- The shell of a conveyor roller; a turned steel stub closes each end.
- Datum: the roller's middle.
- Belt: 336 mm wide, two plies. It must stay in the middle without side rollers.
- The side beams' inner faces are 360 mm apart. Each stub has a 3 mm flange outside the tube and needs 3 mm of air to the beam.
- The driven roller turns at 42 rpm, and the belt should run at about 12 m/min.
- Belt load: up to 1,000 N, spread over the width. Drive torque peaks at 24 N m.
- Wet castings drip on it.
- Two per conveyor, 120 a year.

At 42 rpm a belt speed near 12 m/min needs a diameter of about 90 mm. Standard 89 mm steel tube gives 42 x π x 0.089 = 11.7 m/min.

The length follows from the beams: 360 less two gaps and two flanges leaves 348 mm, which is 6 mm more than the belt at each side.

A 3 mm wall is ample. Even if 1,000 N stood at mid-length, the tube would bend by less than 0.01 mm.

The belt is guided by a crown. The middle 178 mm stays cylindrical, and over the last 85 mm at each end the radius falls by 0.4 mm, so the belt climbs back to the middle. The ends still have a 2.6 mm wall for the weld.

The tube is sawn, then faced and crowned in a lathe from each end.

CAD program (CadQuery, mm):

```python
"""Roller tube."""

import cadquery as cq

CONVEYOR_W = 420
BEAM_W = 30
ROLLER_D = 89
ROLLER_FLANGE = 3

ROLLER_WALL = 3
ROLLER_L = CONVEYOR_W - 2 * BEAM_W - 6
ROLLER_CROWN, ROLLER_TAPER = 0.4, 85  # the ends fall away, and so keep the belt in the middle


def roller_profile():
    r, end = ROLLER_D / 2, ROLLER_L / 2 - ROLLER_FLANGE
    half = [(r, end - ROLLER_TAPER), (r - ROLLER_CROWN, end), (r - ROLLER_WALL, end)]
    return half + [(radius, -z) for radius, z in half[::-1]]


profile = roller_profile()

result = cq.Workplane("XZ").polyline(profile).close().revolve(360, (0, 0, 0), (0, 1, 0))
```
